Needed at 5,000 a year, this part softens the end of a gripper's opening stroke, up to 180 times a minute, as a spring drives the piston against the front wall of its 16 mm bore. It sits on the front face of a 14 mm washer, round a rod collar 8 mm across and 1 mm thick that should hold it in place without other fastening, and the wall must come to rest 1.5 mm ahead of that washer under about 12 N. The next stroke begins with air at 0.25 to 0.7 MPa, which must be able to reach the whole front of the piston at once.

The part must give, stretch over a collar and survive many small blows, so it is a ring moulded in TPU.

It is 1.5 mm thick, which sets the rest position and leaves 0.5 mm standing ahead of the metal collar to compress. The 7.7 mm bore stretches over the 8 mm collar and grips it. The 13 mm outside leaves 1.5 mm to the bore all round for air.

A plain ring at rest would cover π/4 × (13² − 7.7²) = 86 mm² of the piston's front. Four grooves across the front face, 1.5 mm wide and 0.4 mm deep, let the air in under it. They run from rim to bore, so air also reaches the collar.

The model, in FreeCAD:

```python
"""Bumper."""

import FreeCAD as App
import Part
from FreeCAD import Vector

BUMPER_D, BUMPER_BORE, BUMPER_THICK = 13, 7.7, 1.5  # stretched over the rod's collar
AIRWAY_WIDTH, AIRWAY_DEPTH = 1.5, 0.4  # let the air under the bumper while it rests on the front wall


def annulus(outer, inner, thick):
    ring = Part.makeCylinder(outer / 2, thick)
    return ring.cut(Part.makeCylinder(inner / 2, thick))


bumper = annulus(BUMPER_D, BUMPER_BORE, BUMPER_THICK)
airway = Part.makeBox(
    BUMPER_D / 2,
    AIRWAY_WIDTH,
    AIRWAY_DEPTH,
    Vector(BUMPER_D / 4, -AIRWAY_WIDTH / 2, BUMPER_THICK - AIRWAY_DEPTH),
)
for angle in (45, 135, 225, 315):
    bumper = bumper.cut(airway.rotated(Vector(0, 0, 0), Vector(0, 0, 1), angle))

result = bumper
Part.show(result)
```
